A thin plastic lid closes the top of a robot's forearm, and this piece seals it to the milled casting.

1. The lid is 115 × 75 mm with 7 mm corner radii. A lip 1.2 mm wide runs round its edge.
2. Inside the lip the gap between lid and casting is 2 mm when closed. At the front end the lid rises into a hood: along 43 mm of that edge the 2 mm gap reaches only 2.9 mm in from the lid's edge, and opens up behind.
3. Four screws stand on a 101 × 62 mm rectangle, centred on the lid. Round each, a 7 mm collar touches the casting. The screws don't seal, so they must stay on the wet side.
4. The lid's wall is 2.5 mm thick and bows easily: keep the closing force under 100 N in all. Some 25 N of that goes to a second gasket, round a window in the lid.
5. Oil mist, coolant, IP67.
6. 800 a year, plus spares for service.

The limit on force rules out solid rubber, which would bow the lid between its screws and leak there. Closed-cell nitrile sponge resists oil, takes up no liquid and is soft. Pressed from 3 to 2 mm it pushes back with about 0.2 N for each millimetre of length. Over some 345 mm that makes 69 N, less 5 N along the hood, where under half the width is pressed. With the 25 N of the window's gasket it is 89 N in all, or some 22 N a screw on average: under the limit, but with little to spare.

The band is 3.5 mm wide and lies 0.1 mm inside the lid's lip, which locates it. Along the hood only its outer 1.6 mm is pressed. The pressure there is still 0.2 / 3.5 = 0.057 N/mm², against 0.01 N/mm² under a metre of water, so it seals, but this is its narrowest place. At each corner it turns inward round the screw's collar, between 3.5 and 7 mm from the screw's centre, and keeps its width there. So the screw holes are outside the seal and plain screws will do.

It is one closed loop with no joint, since a butt joint in a corner would be the first place to leak. A steel-rule die cuts it from sheet, and spares come off the same die.

CAD program (FreeCAD, mm):

```python
"""Top gasket, drawn unpressed, with the casting's face at z = 0.

x runs forward along the forearm from the elbow's axis, so the lid's centre is at x = 204.5, y = 0.
"""

import FreeCAD as App
import Part
from FreeCAD import Vector

SPONGE, GASKET_WIDTH, GASKET_EAR = 3, 3.5, 7  # closed-cell nitrile sponge, under the moulded covers: 0.2 N for each mm of rim
COVER_LIP = 1.2
COVER_STOP = 7  # the collar on which a cover's screw is tightened
FOREARM_WEB = 264
SIDE_COVER_REAR = 147
TOP_HALF = 37.5
TOP_CORNER = 7
TOP_SCREWS = ((154, 31), (255, 31))


def inside(inset, r):
    """The face that lies so far inside the cover's rim and passes the screws at radius r."""
    front = FOREARM_WEB - 2
    middle = (SIDE_COVER_REAR + front) / 2
    spot = Vector(*TOP_SCREWS[1], 0)

    # the band from the screw to the front rim leans a little, as the straight rim ends at the corner's arc
    way = (Vector(front, TOP_HALF - TOP_CORNER, 0) - spot).normalize()
    square = Vector(way.y, -way.x, 0)
    b = spot + square * r
    a = b + way * ((front - inset - b.x) / way.x)
    c = spot + Vector(-r, 0, 0)
    on_arc = spot + (square + Vector(-1, 0, 0)).normalize() * r
    d = Vector(c.x, TOP_HALF - inset, 0)
    corner = [a, b, on_arc, c, d]

    # the four corners, anticlockwise
    corners = [
        [Vector(middle + i * (p.x - middle), j * p.y, 0) for p in corner[::i * j]]
        for i, j in ((1, -1), (1, 1), (-1, 1), (-1, -1))
    ]
    edges = []
    for (p, q, m, s, t), following in zip(corners, corners[1:] + corners[:1]):
        edges += [
            Part.LineSegment(p, q).toShape(),
            Part.Arc(q, m, s).toShape(),
            Part.LineSegment(s, t).toShape(),
            Part.LineSegment(t, following[0]).toShape(),
        ]
    return Part.Face(Part.Wire(edges))


def gasket(thick):
    """The gasket inside a cover's lip. It passes inside the collars of the screws."""
    up = Vector(0, 0, thick)
    outer = inside(COVER_LIP + 0.1, COVER_STOP / 2).extrude(up)
    inner = inside(COVER_LIP + 0.1 + GASKET_WIDTH, GASKET_EAR).extrude(up)
    return outer.cut(inner)


result = gasket(SPONGE)
Part.show(result)
```
